An arm carries one motor of a small four-rotor aircraft that often crashes. Measure x from the craft's centre along the arm, and y to its left seen from above.

- Root: clamped between two flat plates out to x = 36, inside the sector from -40 to +50 degrees that the other arms leave free. Two M2 bolts and one M3 screw pass through at 8.5, 26.8 and 32.6 mm from the centre, on a line at +1.27 degrees.
- Spare circuit boards need a free way for an M3 screw at (21.5, 1.9) and an M2 screw at (14.1, 1.2).
- Motor: axis at x = 106, 24.4 mm across. Four M2 threads, 3 mm deep, on a 12 mm circle at 45 degrees to the arm. A turning 6 mm clip and the shaft's end hang 2.1 mm below its seat.
- Three 1.5 mm wires lie along the top.
- Load: 7 N upwards at the motor. The motor must not take the first hit from outside.
- As light as possible; no carbon or glass fibre in stock. 1,000 a year.

Stiffness for little mass decides this part. With fibre sheet ruled out, I mill it from 4 mm 7075-T6 plate and hollow it from below.

Seven triangular bays, 3.1 mm deep, leave a 0.9 mm skin on top and 0.8 mm diagonal ribs, which resist twist. The skin stays whole, so the wires lie flat. At the first bay the stress is 7 x 53.5 x 2.4 / 24 = 37 MPa, far below yield at about 500. Bay corners of 1.05 mm radius let a 2 mm cutter through.

The arm narrows from 7.6 mm at x = 44 to 6.4 at x = 88, as the bending moment falls, then widens to 13.8 under the motor. A 2 mm recess there takes the screw heads and leaves 2 mm under them, so M2 x 5 screws fill the threads. A 6.6 mm hole clears the clip.

Beyond the motor a tapered bumper runs to x = 127, 9 mm past the motor's rim. A window at the root passes the spare boards' screws.

The model, in build123d:

```python
"""Arm."""

import functools
import math
from build123d import *

ARM_T = 4
ARM_ANGLE, MOTOR_R = 40, 106  # a wide X with a diagonal of 212
POST = (24.5, 21.5)
M3_HOLE, M2_HOLE = 3.2, 2.2
ARM_BOLTS = (8.5, 26.8)  # M2, on the line from the centre to the standoff
ROOT_GAP = 0.1  # between butted arm roots
ARM_EDGE = [(30, 4.5, 20), (44, 3.8, 60), (88, 3.2, 40), (96.5, 3.6, 6), (100.3, 6.9, 2.3), (111.3, 6.9, 2.3), (114, 4.4, 4), (127, 2.6, 2.5)]  # along, half width, radius
TIP_HOLE, TIP_HOLE_D = 123.6, 1.6
CLIP_RELIEF = 6.6
ROOT_WINDOW = (17.6, 12.6, 7.1, 1.7)  # along, length, width, radius; the spare boards' screws pass through it
BAY_START, BAY_PITCH, BAYS, BAY_WALLS, BAY_R, ARM_RIB, ARM_SKIN = 46, 6.5, 7, (1.3, 0.8), 1.05, 0.8, 0.9
PAD_RECESS, PAD_RECESS_R, PAD_RECESS_DEPTH = 12.2, 1.85, 2
BUMPER_POCKET = ((113, 3.7), (121.9, 2.4))  # along, half width
MOTOR_PCD = 12


def turned(point, angle):
    a = math.radians(angle)
    return point[0] * math.cos(a) - point[1] * math.sin(a), point[0] * math.sin(a) + point[1] * math.cos(a)


def four(x, y):
    return [(x, y), (-x, y), (-x, -y), (x, -y)]


def outline(corners):
    """A flat shape from its corners (x, y, radius)."""
    ends = []
    for before, (x, y, radius), after in zip(corners[-1:] + corners, corners, corners[1:] + corners[:1]):
        at = Vector(x, y)
        back, on = (Vector(*before[:2]) - at).normalized(), (Vector(*after[:2]) - at).normalized()
        half = math.radians(back.get_angle(on)) / 2
        run = radius / math.tan(half)
        ends.append((at + back * run, at + (back + on).normalized() * (radius / math.sin(half) - radius), at + on * run))
    with BuildSketch() as shape:
        with BuildLine():
            for (start, middle, end), following in zip(ends, ends[1:] + ends[:1]):
                if (end - start).length > 1e-6:
                    ThreePointArc(start, middle, end)
                Line(end, following[0])
        make_face()
    face = shape.face()
    return face if face.normal_at().Z > 0 else -face


POST_ANGLE = math.degrees(math.atan2(POST[1], POST[0]))
MOTOR_SCREWS = [turned((MOTOR_PCD / 2, 0), 45 + 90 * k) for k in range(4)]


def arm_half_width(along):
    (x0, y0, _), (x1, y1, _) = next(pair for pair in zip(ARM_EDGE, ARM_EDGE[1:]) if pair[1][0] >= along)
    return y0 + (y1 - y0) * (along - x0) / (x1 - x0)


def arm_pockets():
    """The bays and the bumper's pocket, which leave the skin."""
    nodes = []
    for k in range(BAYS + 2):
        along = BAY_START + k * BAY_PITCH
        wall = BAY_WALLS[0] + (BAY_WALLS[1] - BAY_WALLS[0]) * min(2 * k / BAYS, 1)
        nodes.append(Vector(along, (-1) ** k * (min(arm_half_width(along), ARM_EDGE[1][1]) - wall)))
    pockets = []
    for first, apex, last in zip(nodes, nodes[1:], nodes[2:]):
        base = (last - first).normalized()
        ends = [end + way * ARM_RIB / 2 / way.cross((apex - end).normalized()).length for end, way in ((first, base), (last, -base))]
        tip = ends[0] + (apex - first) * ((ends[1] - ends[0]).length / (last - first).length)
        pockets.append(outline([(corner.X, corner.Y, BAY_R) for corner in (*ends, tip)]))
    return pockets + [outline([(x, -y, BAY_R) for x, y in BUMPER_POCKET] + [(x, y, BAY_R) for x, y in BUMPER_POCKET[::-1]])]


def pad_recess():
    return outline([(MOTOR_R + x, y, PAD_RECESS_R) for x, y in four(PAD_RECESS / 2, PAD_RECESS / 2)])


@functools.cache
def make_arm():
    """Rear left and front right. It lies along x from the craft's centre."""
    root = ARM_EDGE[0][1]
    fore, side = math.tan(math.radians(90 - ARM_ANGLE)), math.tan(math.radians(ARM_ANGLE))
    x0, y0 = turned((ROOT_GAP / 2, ROOT_GAP / 2), -ARM_ANGLE)
    with BuildPart() as arm:
        with BuildSketch():
            add(outline([(x0, y0, 1), (x0 + (root + y0) / side, -root, 1), *[(x, -y, r) for x, y, r in ARM_EDGE], *ARM_EDGE[::-1], (x0 + (root - y0) / fore, root, 1)]))
            with Locations((ROOT_WINDOW[0], 0)):
                RectangleRounded(*ROOT_WINDOW[1:], mode=Mode.SUBTRACT)
        extrude(amount=ARM_T)
        extrude(arm_pockets(), ARM_T - ARM_SKIN, mode=Mode.SUBTRACT)
        extrude(pad_recess(), PAD_RECESS_DEPTH, mode=Mode.SUBTRACT)
        with Locations(*[turned((along, 0), POST_ANGLE - ARM_ANGLE) for along in ARM_BOLTS]):
            Hole(M2_HOLE / 2)
        with Locations(turned(POST, -ARM_ANGLE)):
            Hole(M3_HOLE / 2)
        with Locations((MOTOR_R, 0)):
            Hole(CLIP_RELIEF / 2)
            with Locations(*MOTOR_SCREWS):
                Hole(M2_HOLE / 2)
        with Locations((TIP_HOLE, 0)):
            Hole(TIP_HOLE_D / 2)
    return arm.part


result = make_arm()
```
